- Bottom half of a bench controller's case: it carries the circuit board and rear panel, and the top half is screwed to it from below.
- Datum: x from the centre, y from the front edge, z from the bench.
- Upper half: parting line at z 12.5, outline 175 x 127 mm. Its edge stops at z 13.1, which leaves a 0.6 mm gap all round; the halves bear on each other at the screw posts. Its screw posts end at (±75, 15, 20) and (±75, 106, 56), for 2.9 mm tapping screws.
- Board: underside at z 13.9, y 50 to 120.5. Screws, also 2.9 mm, at (±57, 55), (±57, 112) and (9, 101).
- Rear panel: 132 mm wide, 1.5 mm thick, from y 120.8, standing at z 5.5.
- Feet: stuck on at (±60, 14) and (±60, 113), 3 mm high.
- Loads: 0.5 kg, finger presses of 5 N, plugs pushed in from the rear.
- Indoors; 400 a year for several years.

Several years at 400 justify a mould, but only a simple one. Every feature therefore draws straight up or down, and a two-plate mould needs no slides. The material is ABS.

The floor is 2.5 mm thick and the sides about 3 mm, leaning in by 4° below the parting line. A tongue 1.5 mm thick and 2.2 mm high locates the upper half. It is cut away at the rear, where the panel stands.

The rear screw posts rise 50 mm from the floor. Solid, they would sink and cool slowly, so all four are cored from below, with walls of about 1.8 mm and 1° of draft. The cores also let the screws and driver reach the top, where 2.5 mm of plastic takes the heads.

Five 6 mm bosses with 2.3 mm pilot holes carry the board; the one at x 9 backs the middle of the socket row. Two ribs form grooves 1.8 mm wide, so the 1.5 mm panel drops in without screws.

CAD program (build123d, mm):

```python
"""Lower shell."""

import math
from build123d import *

UP = (Align.CENTER, Align.CENTER, Align.MIN)
CUT = Mode.SUBTRACT


def mid(span):
    return (span[0] + span[1]) / 2


def size(span):
    return span[1] - span[0]


def about(centre, width):
    return centre - width / 2, centre + width / 2


BOARD_T = 1.6
CASE_W, CASE_D, CASE_Z, CASE_R, WALL, DRAFT = 175, 127, (3, 12.5, 75.5), 3, 2.5, 4
BAND_STEP = 0.5
TONGUE = (1.5, 2.2)
ROOT_R = 0.7
CASE_BOSSES = [(s * 75, y, z) for y, z in ((15, 20), (106, 56)) for s in (-1, 1)]  # where the shells meet
PILOT = 2.3
PANEL_W = 132
PANEL_Y = (120.8, 122.3)
NOTCH = (124, 33)
BOARD_TOP = 15.5
BOARD_SCREWS = [(x, y) for x in (-57, 57) for y in (55, 112)] + [(9, 101)]


def block(xs, ys, zs, mode=Mode.ADD):
    with Locations((mid(xs), mid(ys), mid(zs))):
        Box(size(xs), size(ys), size(zs), mode=mode)


def rod(d, zs, mode=Mode.ADD, at=(0, 0)):
    with Locations((*at, zs[0])):
        Cylinder(d / 2, size(zs), align=UP, mode=mode)


def outline(plane, points):
    """A sketch through points; a third number rounds that corner."""
    with BuildSketch(plane) as sketch:
        Polygon(*[p[:2] for p in points], align=None)
        for p in (p for p in points if len(p) > 2):
            fillet(sketch.vertices().sort_by_distance((p[0], p[1], 0))[0], p[2])
    return sketch.sketch


def drafted(inset, zs):
    """The case's plan between two heights, leaning in from the parting."""
    lean = lambda z: inset + abs(z - CASE_Z[1]) * math.tan(math.radians(DRAFT))
    with BuildPart() as body:
        with BuildSketch(Plane.XY.offset(zs[0])), Locations((0, CASE_D / 2)):
            Rectangle(CASE_W - 2 * lean(zs[0]), CASE_D - 2 * lean(zs[0]))
        extrude(amount=size(zs), taper=DRAFT if zs[0] >= CASE_Z[1] else -DRAFT)
        fillet([e for e in body.edges() if abs((e @ 1 - e @ 0).Z) > 0.1], max(CASE_R - inset, 0.8))
    return body.part


def cone(at, zs, d, way, mode=Mode.ADD, angle=1):
    """A drafted boss or core: d across at its free end, which points up (1) or down (-1)."""
    ends = (d / 2 + size(zs) * math.tan(math.radians(angle)), d / 2)[::way]
    with Locations((*at, zs[0])):
        Cone(*ends, size(zs), align=UP, mode=mode)


bottom, parting, _ = CASE_Z
floor, rim = bottom + WALL, WALL + BAND_STEP
with BuildPart() as shell:
    add(drafted(0, (bottom, parting)))
    fillet(shell.faces().sort_by(Axis.Z)[0].edges(), 2.5)
    add(drafted(TONGUE[0], (parting, parting + TONGUE[1])))
    with BuildSketch(Plane.XY.offset(parting)), Locations((0, CASE_D / 2)):
        RectangleRounded(CASE_W - 2 * rim, CASE_D - 2 * rim, 1.5)
    extrude(amount=TONGUE[1], mode=CUT)
    with BuildPart(mode=CUT) as room:
        add(drafted(rim, (floor, parting)))
        fillet(room.faces().sort_by(Axis.Z)[0].edges(), ROOT_R)
    block(about(0, NOTCH[0] + 2), (PANEL_Y[0], CASE_D), (parting, parting + TONGUE[1]), CUT)
    for x, y, z in CASE_BOSSES:
        cone((x, y), (floor, z), 10, 1)
        cone((x, y), (bottom, z - WALL), 6.4, 1, CUT)
        rod(3.3, (bottom, z), CUT, (x, y))
    for at in BOARD_SCREWS:
        cone(at, (floor, BOARD_TOP - BOARD_T), 6, 1)
        rod(PILOT, (floor, BOARD_TOP), CUT, at)
    roots = shell.edges().filter_by(GeomType.CIRCLE).filter_by(lambda e: e.is_closed and abs(e.arc_center.Z - floor) < 0.01 and e.radius > PILOT)
    fillet(roots, ROOT_R)
    for s in (-1, 1):  # grooves for the rear panel
        x, (near, far) = PANEL_W / 2 + 0.4, (PANEL_Y[0] - 0.15, PANEL_Y[1] + 0.15)
        plan = [(x - 3, near - 1.8), (x + 1.8, near - 1.8), (x + 1.8, far + 2.4), (x - 3, far + 2.4), (x - 3, far), (x, far), (x, near), (x - 3, near)]
        extrude(outline(Plane.XY.offset(floor), [(s * u, v) for u, v in plan][::s]), parting - floor - 0.5, taper=0.6)

result = shell.part
```
